For the tall mirrored door of a wardrobe, please design the upright that carries the hinges. Work from the door's outer edge, the cabinet frame's plane and mid-height.

The door is 1,158 high, laps 6 over the post and 4 over the rails, and may stand 9 in front of the plane and 12 behind. Two cranked hinges sit 444 above and below the middle. From a pin 6 outside the door's edge, each has a 2 mm tab, 28 high, that passes behind the lip. It then turns back along a leg at 7–9 from the edge to a leaf on the door's back, with three 3 × 16 screws 19 in and 20 apart.

Door rails 56 wide meet the stile at 59, with tenons 6 × 32 × 18 long just behind the plane, 15 from the door's ends and 50 from its edge. A 3 mm mirror enters from behind, with 7 of cover and 2 of play. Its backer has four screws, 41 in, at 168 and 503 from the middle.

A child on the door loads each hinge with 135 N sideways and 160 N down. We build 300 a year.

The hinge's leg decides the section. The part behind the frame's plane starts 9 from the edge, so the leg lies against it and still has 1 to the post. What remains in front is a lip 9 wide, chamfered by 5.

At each hinge the lip's back is cut 2 deep for the tab, over 34, so the cutter's 3 corner radii stay clear of its 28. Elsewhere the back of the lip is 0.5 short of the frame: if it touched here, the door would bind on its hinges before it shut.

The stile is cedar, 59 × 21. The hinge load is √(135² + 160²) = 209 N, mostly across the three screws. An even share would be 70 N, but the pin stands 25 outside their row, so the 160 N also twists the leaf: 160 × 25 / 40 = 100 N more, sideways, on each end screw. The worst carries √((45 + 100)² + 53²) = 154 N. Cedar bears about 18 N/mm² under a 3 mm screw, so with 14 in the wood each takes about 0.4 × 18 × 3 × 14 = 302 N, and the screws hold. Their pilots are 2 × 16 deep.

Square mortises 19 deep take the rails, and a rebate 9 wide holds the glass. A stopped chamfer softens the edge beside it.

The part in CadQuery (millimetres):

```python
"""Tall hinge stile."""

import cadquery as cq

FIT = 0.2  # room for glue in mortises and grooves
CUTTER_R = 3  # stopped cuts keep this radius
TENON = 6
TENON_L = 18
MORTISE_L = TENON_L + 1
SMALL_SCREW_PILOT = 2
PILOT_L = 16
HEIGHT = 1610
WAIST_RAIL = (337, 411)
TOP_RAIL = (1561, HEIGHT)
DRAWER_PITCH = 265
SILLS = [WAIST_RAIL[1] + i * DRAWER_PITCH for i in range(4)]  # of the three drawers and the cupboard
PROUD, EDGE_CHAMFER = 9, 5  # doors and drawer fronts
DOOR_T, DOOR_STILE, DOOR_RAIL = 21, 59, 56
DOOR_BACK = DOOR_T - PROUD
SIDE_LAP, END_LAP = 6, 4
SIDE_LIP, END_LIP = SIDE_LAP + 3, END_LAP + 2
LIP_PLAY = 0.5  # only the lock stile's lip meets the frame, so the hinges can't bind
RELIEF_R, RELIEF_STOP = 50, 31  # stopped chamfers round the glass
GLASS_REBATE = 9
HAUNCH = 15
BACKER_SCREW_LAP = 9
PAD_L = 40
LEAF_T = 2
STRAP_W = 28
STRAP_SCREWS = [(19, z) for z in (-20, 0, 20)]


class Door:
    def __init__(self, sill, hinges, pads):
        self.height = TOP_RAIL[0] - sill + 2 * END_LAP
        self.hinges = hinges
        self.pads = pads


TALL = Door(SILLS[0], (-444, 444), 4)


def about(middle, size):
    return middle - size / 2, middle + size / 2


def block(xs, ys, zs):
    """The box between these limits."""
    corner = tuple(min(limits) for limits in (xs, ys, zs))
    size = [abs(b - a) for a, b in (xs, ys, zs)]
    return cq.Workplane("XY", origin=corner).box(*size, centered=False)


def pilots(points):
    """Pilot holes for small screws, from the back of the door."""
    return (
        cq.Workplane("XZ", origin=(0, DOOR_BACK, 0))
        .pushPoints(points)
        .circle(SMALL_SCREW_PILOT / 2)
        .extrude(PILOT_L)
    )


def strap_screws(d):
    return [(x, z + dz) for z in d.hinges for x, dz in STRAP_SCREWS]


def backer_screws(d):
    """Along each stile, one beside each pad."""
    reach = d.height / 2 - DOOR_RAIL - PAD_L / 2
    return [(DOOR_STILE - GLASS_REBATE - BACKER_SCREW_LAP, reach * (2 * i / (d.pads - 1) - 1)) for i in range(d.pads)]


def relief(x, sight):
    """The stopped chamfer beside the glass."""
    return (
        cq.Workplane("ZX", origin=(x, -PROUD, 0))
        .slot2D(sight - 2 * RELIEF_STOP + 2 * RELIEF_R, 2 * RELIEF_R)
        .extrude(EDGE_CHAMFER + 1, taper=45)
    )


def door_stile(d):
    """Its outer edge lies on x = 0."""
    half, wall = d.height / 2, DOOR_STILE - GLASS_REBATE
    part = (
        block((0, DOOR_STILE), (-PROUD, 0), (-half, half))
        .faces("<Y")
        .edges("not >X")
        .chamfer(EDGE_CHAMFER)
        .union(block((SIDE_LIP, wall), (0, DOOR_BACK), (END_LIP - half, half - END_LIP)))
    )
    for s in (-1, 1):
        zs = s * (half - HAUNCH + FIT / 2), s * (half - DOOR_RAIL + GLASS_REBATE - FIT / 2)
        part = part.cut(block((wall - MORTISE_L, wall), (0, TENON + FIT), zs))
    part = part.cut(relief(DOOR_STILE + RELIEF_R - EDGE_CHAMFER, d.height - 2 * DOOR_RAIL))
    return part.cut(pilots(backer_screws(d)))


d = TALL

part = door_stile(d).cut(block((0, SIDE_LIP), (-LIP_PLAY, 0), about(0, d.height)))
for s in (-1, 1):
    part = part.cut(block((0, DOOR_STILE), (-LIP_PLAY, 0), (s * d.height / 2, s * (d.height / 2 - END_LIP))))
for z in d.hinges:
    leaf = block((-SIDE_LIP, SIDE_LIP), (-LEAF_T, 0), about(z, STRAP_W + 2 * CUTTER_R))
    part = part.cut(leaf.edges("|Y").fillet(CUTTER_R))
part = part.cut(pilots(strap_screws(d)))

result = part
```
